This plate closes the right end of a mulching head and carries the rotor's bearing and its belt drive.

Datum: the rotor's axis, x forward, z up.
- Bearing block: 140 mm spigot, six M12 on a 170 mm circle.
- Motor: 322 mm away, 132° up from forward; 101.6 mm pilot, two M12 146 mm apart, square to the belt. It must move 12 mm in and 6 mm out.
- Belt guard: 133 mm radius round both axes.
- Flap hinge: 25 mm pin at (53, 238); its lock takes an M10 at (25, 199).
- Skid: M12 at (52, -164) and (272, -62).
- Rear roller's bracket: M12 at (-305, -150), bolted right through, and (-255, -150).
- Guard ring inside: four M8 at 122 mm radius, at ±65°, 115° and 245°.

Teeth sweep 203 mm radius just inside. One may strike with 27 kN. Chips and stones scour the inner face.

Scouring rules out plain steel, so I take 450 HB wear plate, 12 mm thick and laser cut with every hole in one go. The bearing's spigot then presses with only 27,000 / (140 × 12) = 16 MPa, even if one end takes a whole blow.

The outline joins two shapes. One is the head's side, which slopes back at the upper front toward the flap's hinge. The other is a long round-ended field of 133 mm radius about both axes, which closes the back of the belt guard.

The motor's pilot sits in a slot 102 mm wide and its screws in slots of 13.5 mm, all along the belt's line. Each is 18 mm longer than wide and set 3 mm inward, which gives the 12 mm in and 6 mm out.

The plate itself holds the M12 threads for bearing block and skid, so there are no nuts inside among the chips. The holes for hinge and spigot have 0.4 mm of play.

CAD program (FreeCAD, mm):

```python
"""Drive end plate."""

import math

import FreeCAD as App
import Part
from FreeCAD import Vector

CLEAR = {3: 3.4, 4: 4.5, 6: 6.6, 8: 9, 10: 11, 12: 13.5, 16: 17.5, 20: 21}  # ISO 273 clearance holes
CUT_PLAY = 0.4
SAE_B = (101.6, 146, 25, 46, 9.5)
END_T = 12
END_PLATE = [(-340, -190, 25), (-215, -205, 40), (25, -196, 100), (145, -168, 100), (290, -95, 30), (308, -4, 30), (300, 52, 15), (115, 214, 60), (62, 278, 30), (-10, 274, 30), (-120, 245, 40), (-330, 108, 30), (-352, 55, 30)]
WRAP_SCREW_R = 122
WRAP_SCREW_ANGLES = (-65, 65, 115, 245)
BLOCK_SPIGOT_D = 140
BLOCK_PCD = 170
BLOCK_SCREWS = 6
BELT_CENTRES, BELT_ANGLE = 322, 132
BELT_SLACKEN, BELT_TAKE_UP = 12, 6  # the motor slides so far in to free the belt, and so far out
GUARD_R = 133
SKID_SCREWS = [(52, -164), (272, -62)]
BRACKET_SCREWS = [(-305, -150), (-255, -150)]  # the second goes in from the inside
FLAP_HINGE = (53, 238)
HINGE_PIN_D = 25
FLAG_L = 48
FLAG_ANGLE = 235


def path(points):
    """Lines through (x, y) points; a third number rounds that corner."""
    spots, corners = [Vector(p[0], p[1], 0) for p in points], []
    for k, spot in enumerate(spots):
        radius = points[k][2]
        a = (spots[k - 1] - spot).normalize()
        b = (spots[(k + 1) % len(spots)] - spot).normalize()
        half = a.getAngle(b) / 2
        reach = radius / math.tan(half)
        middle = (a + b).normalize() * (radius / math.sin(half) - radius)
        corners.append((spot + a * reach, spot + middle, spot + b * reach))
    edges = []
    for corner, following in zip(corners, corners[1:] + corners[:1]):
        edges.append(Part.Arc(*corner).toShape())
        edges.append(Part.LineSegment(corner[2], following[0]).toShape())
    return Part.Wire(edges)


def prism(wire):
    face = Part.Face(wire)
    face.translate(Vector(0, 0, -END_T / 2))
    return face.extrude(Vector(0, 0, END_T))


def holes(points, d):
    return [Part.makeCylinder(d / 2, END_T, Vector(x, y, -END_T / 2)) for x, y in points]


def slot(start, end, d):
    """A round-ended bar of width d, its end arcs centred on start and end."""
    a, b = Vector(*start, 0), Vector(*end, 0)
    along = (b - a).normalize() * (d / 2)
    side = Vector(-along.y, along.x, 0)
    return prism(Part.Wire([
        Part.LineSegment(a - side, b - side).toShape(),
        Part.Arc(b - side, b + along, b + side).toShape(),
        Part.LineSegment(b + side, a + side).toShape(),
        Part.Arc(a + side, a - along, a - side).toShape(),
    ]))


def polar(radius, angle, centre=(0, 0)):
    return centre[0] + radius * math.cos(math.radians(angle)), centre[1] + radius * math.sin(math.radians(angle))


def ring(d, count, centre=(0, 0)):
    return [polar(d / 2, (k + 0.5) * 360 / count, centre) for k in range(count)]


def row(count, pitch):
    return [(k - (count - 1) / 2) * pitch for k in range(count)]


MOTOR = polar(BELT_CENTRES, BELT_ANGLE)
MOTOR_SCREWS = [polar(v, BELT_ANGLE + 90, MOTOR) for v in row(2, SAE_B[1])]
FLAG_SCREW = polar(FLAG_L, FLAG_ANGLE, FLAP_HINGE)
WRAP_SCREWS = [polar(WRAP_SCREW_R, angle) for angle in WRAP_SCREW_ANGLES]


def end_plate_holes():
    return (
        holes([(0, 0)], BLOCK_SPIGOT_D + CUT_PLAY)
        + holes(ring(BLOCK_PCD, BLOCK_SCREWS) + SKID_SCREWS + BRACKET_SCREWS[1:], 12)
        + holes(BRACKET_SCREWS[:1], CLEAR[12])
        + holes(WRAP_SCREWS, CLEAR[8])
        + holes([FLAP_HINGE], HINGE_PIN_D + CUT_PLAY)
    )


plate = prism(path(END_PLATE))
plate = plate.fuse(slot((0, 0), MOTOR, 2 * GUARD_R)).removeSplitter()
cuts = end_plate_holes() + holes([FLAG_SCREW], 10)
for centres, d in (([MOTOR], SAE_B[0] + CUT_PLAY), (MOTOR_SCREWS, CLEAR[12])):  # SAE B; the motor slides to tighten the belt
    cuts += [slot(polar(-BELT_SLACKEN, BELT_ANGLE, p), polar(BELT_TAKE_UP, BELT_ANGLE, p), d) for p in centres]
plate = plate.cut(cuts)

# Stand the plate up, its outline in the XZ plane
plate.rotate(Vector(0, 0, 0), Vector(1, 0, 0), 90)

result = plate
Part.show(result)
```
